A control box rides on a robot's carriage, and this part is the base for its equipment panel. Coordinates are from the carriage's middle, x along the travel and y to the rear. The carriage has M8 threads at (-260, 135), (260, 135), (190, 135) and (-100, 250), and the base must sit 35 mm above it. The panel's foot is 4 mm thick, with 6.6 mm holes at y 180 and x -330, -150, 160 and 330. Five cables and tubes of 10 to 12 mm rise within x 65 to 129 and y 198 to 258. Frame tubes end at y 110. The cover's opening leaves x ±378 and y up to 307. Panel, gear and covers may weigh up to 40 kg and be stopped at 32 m/s², which makes 1,280 N along x. Their centre of mass lies about 200 mm above the base. The carriage is earthed through the base to the panel, so the panel's foot and the supports must touch it on bare metal. 120 are made a year.

All the load goes from four panel screws to four supports. The push along x acts about 200 mm above the sheet, so it also tips the panel, with 256 N m. Over the outer screws, 660 mm apart, that is 388 N, and with a quarter of the weight 486 N. Each outer screw is 83 mm from its nearest support, which makes 40 N m. A strip 80 mm wide and 6 mm thick takes that at 84 N/mm², against a yield point of 235, so a flat plate will do. It is 740 × 184 mm, from y 116 to 300. That leaves 6 mm to the frame tubes and lets the cover pass round it.

The thickness, 6 mm, comes from the panel's M6 screws: it gives them a full diameter of thread without nuts, which nobody could hold under the box. Four 9 mm holes take M8 screws, which pass through 35 mm spacers into the carriage.

The cables come up through one slot, 75 × 64 mm, with 12 mm corners. A single opening lets them be laid with their ends already fitted.

S235 plate is laser-cut, and the four threads are tapped in a jig. All edges are broken by 0.5 mm before powder coating, because the coat draws back from a sharp edge and cables can rub on the slot's. The threads are plugged, and two seats are masked and stay bare for the earth: the strip under the panel's foot, y 158 to 192, and 25 mm circles round the 9 mm holes on the underside.

CAD program (CadQuery, mm):

```python
"""Box floor. x and y are from the carriage's middle; z = 0 lies 560 mm below the carriage's top."""

import cadquery as cq

CLEAR = {3: 3.4, 4: 4.5, 5: 5.5, 6: 6.6, 8: 9, 10: 11, 12: 13.5}
PLATE = 20


def grid(first, second):
    return [(a, b) for a in first for b in second]


GUIDE = {
    35: dict(wide=34, high=29, pitch=80, screw=8, sink=12, top=48, gap=7.5, block=(138, 106, 70), holes=(72, 50), deep=12, kN=60.2),
    30: dict(wide=28, high=26, pitch=80, screw=8, sink=12, top=45, gap=6, block=(97, 70, 60), holes=(40, 40), deep=10, kN=38.7),
    25: dict(wide=23, high=22, pitch=60, screw=6, sink=9, top=40, gap=5.5, block=(84, 58, 48), holes=(35, 35), deep=8, kN=26.5),
}
STRIP = {35: dict(bar=(45, 12), seat=6, shoulder=(8, 4)), 25: dict(bar=(35, 10), seat=4.5, shoulder=(7, 3))}
BEAM_Z = (336, 486)
BEAM_RAIL_Z = BEAM_Z[1] + STRIP[35]["seat"]
CARRIAGE_Z = (BEAM_RAIL_Z + GUIDE[35]["top"], BEAM_RAIL_Z + GUIDE[35]["top"] + PLATE)
FLOOR_HALF, FLOOR_Y, FLOOR_Z = 370, (116, 300), (CARRIAGE_Z[1] + 35, CARRIAGE_Z[1] + 41)
FLOOR_POSTS, FLOOR_SLOT = [(-260, 135), (260, 135), (-100, 250), (190, 135)], ((60, 135), (198, 262))
PANEL_SCREWS = grid((-330, -150, 160, 330), [180])


def oblong(first, second, span, radius):
    """A plate between two x, two y and two z values, with rounded upright edges."""
    return (
        cq.Workplane("XY", origin=(first[0], second[0], span[0]))
        .box(first[1] - first[0], second[1] - second[0], span[1] - span[0], centered=False)
        .edges("|Z")
        .fillet(radius)
    )


floor = (
    oblong((-FLOOR_HALF, FLOOR_HALF), FLOOR_Y, FLOOR_Z, 6)
    .cut(oblong(*FLOOR_SLOT, FLOOR_Z, 12))
    .faces(">Z")
    .workplane(origin=(0, 0, 0))
    .pushPoints(FLOOR_POSTS)
    .hole(CLEAR[8])
    .faces(">Z")
    .workplane(origin=(0, 0, 0))
    .pushPoints(PANEL_SCREWS)
    .hole(6)
)

result = floor
```
